By hand, a pool owner screws this part onto the neck of a cleaner, where it keeps in both a hose swivel and a loose ring. From the neck's end as datum, z toward the hose: the neck has a radius of 25 mm and a right-hand groove of pitch 3, root radius 24, with 45 degree flanks, from z = −9 to its end. The ring's hub reaches up to z = −10.4 and must stay free. On the neck's end lie a washer of 1.5, the swivel's flange of 2.5 (radius 21.1) and a second 1.5 washer, of radius 21.3; they need about half a millimetre of end play. The swivel's shaft, radius 17.8, passes through, and the hose cuff starts at z = 23.6. The hose may pull with 100 N. It works in sun and chlorine, 30,000 a year, and should be cheap to tool.

Tightened by hand, the nut must not clamp what turns inside it. So it seats on the neck's end, and its ceiling lies 6.0 mm above that, for a stack of 5.5. Its lower edge stops at z = −10, 0.4 mm clear of the ring.

PP is tough, slippery and stands a pool's dilute chlorine, but the sun turns it brittle unless it is UV-stabilised, so it must be such a grade. It also lets me avoid an unscrewing core: two turns of thread, 1 mm deep with 45 degree flanks, are pushed off the core by a stripper ring, at about 4 % stretch.

Engaged 0.7 mm deep, the thread has 2 × 2π × 24.65 × 0.7 = 217 mm² to carry the pull, or 0.46 MPa. The skirt is 2.5 mm thick. The top hole leaves the shaft 0.3 mm a side, and above the skirt the outside slopes in to radius 20, ending at z = 12.6, well short of the cuff.

On a smooth outside a wet hand would find little grip, so the skirt has 24 ribs along its length, 1 mm high and 1.6 mm wide. They start at its lower edge, where the mould parts, and taper toward the hose, so they draw with the cavity. Over them the nut measures 57.6 mm.

CAD program (build123d, mm):

```python
"""Neck nut. Its lower edge is at z = 0 and the neck's end at z = 10, z toward the hose. Names in _S are stations along the cleaner, on which the neck's end is 589.4."""

from build123d import *

DRAFT = 1.0
PLAY = 0.3  # a side, in the moulded bearings
END_PLAY = 0.5  # along the swivel, over four moulded pieces
LEAD_IN = 0.6
NECK_R, NECK_TOP_S, NECK_FALL = 25, 589.4, 0.2  # its end falls a little outward, for draft
THREAD_S, THREAD_TURNS, THREAD_PITCH, THREAD_DEPTH, THREAD_PLAY = 581.2, 2, 3, 1, 0.3
THREAD_ROOT, THREAD_CREST = 0.6, 0.5  # flats of the neck's groove and of the nut's ridge
THREAD_DRAFT = 0.04  # across such a flat
NUT_R, NUT_S, NUT_KNEE_S, NUT_STEP, NUT_TOP_S, NUT_TOP_R = 27.8, 579.4, 591.5, 0.5, 602, 20
GRIP_RIBS, GRIP_RIB_H, GRIP_RIB_W, GRIP_RIB_L = 24, 1, 1.6, 10.5  # along the skirt, for a wet hand: number, height, width and length
JOURNAL_R = 17.8
THRUST_R = 21.1
THRUST_T = 2.5
WASHER_T = 1.5
THRUST_S = NECK_TOP_S + WASHER_T


def thread_turn(tip_r, tip_w, s):
    """One right-hand turn of the nut's thread, a 45 degree ridge that points inward, from height s above the nut's lower edge."""
    depth = THREAD_DEPTH + 0.15
    with BuildPart() as turn:
        with BuildLine() as path:
            Helix(THREAD_PITCH, THREAD_PITCH, tip_r, (0, 0, s))
        with BuildSketch(Plane.XZ):
            Polygon((tip_r, s + tip_w / 2), (tip_r + THREAD_DRAFT, s - tip_w / 2 - THREAD_DRAFT), (tip_r + depth, s - tip_w / 2 - depth), (tip_r + depth, s + tip_w / 2 + depth), align=None)
        sweep(path=path.line, is_frenet=True)
    return turn.part


skirt, bore, ceiling = NECK_R + THREAD_PLAY, JOURNAL_R + PLAY, THRUST_S + THRUST_T + WASHER_T + END_PLAY
drawn_up = THREAD_PLAY + (THREAD_ROOT - THREAD_CREST) / 2 - 0.02  # tightened, its upper flank bears on the neck's thread
with BuildPart() as nut:
    with BuildSketch(Plane.XZ.shift_origin((0, 0, -NUT_S))):
        Polygon((skirt + LEAD_IN, NUT_S), (NUT_R, NUT_S), (NUT_R - 0.15, NUT_KNEE_S - 1), (NUT_R - 0.6, NUT_KNEE_S), (NUT_R - 0.6 - NUT_STEP, NUT_KNEE_S), (NUT_R - 0.7 - NUT_STEP, NUT_KNEE_S + 1.2),
                (NUT_TOP_R, NUT_TOP_S - 1), (NUT_TOP_R - 0.2, NUT_TOP_S), (bore, NUT_TOP_S), (bore + 0.08, ceiling),
                (THRUST_R + 0.6, ceiling), (NECK_R - 2.2, NECK_TOP_S - 0.8 * NECK_FALL), (skirt - 0.1, NECK_TOP_S - 1.2 * NECK_FALL), (skirt + 0.05, NUT_S + 0.5), align=None)
    revolve(axis=Axis.Z)
    with BuildSketch():  # the grip's ribs start at the lower edge, where the mould parts
        with PolarLocations(NUT_R, GRIP_RIBS, 180 / GRIP_RIBS):
            Rectangle(2 * GRIP_RIB_H, GRIP_RIB_W)
    extrude(amount=GRIP_RIB_L, taper=DRAFT)
    for k in range(THREAD_TURNS):
        add(thread_turn(skirt - THREAD_DEPTH, THREAD_CREST, THREAD_S - NUT_S + drawn_up + k * THREAD_PITCH))

result = nut.part
```
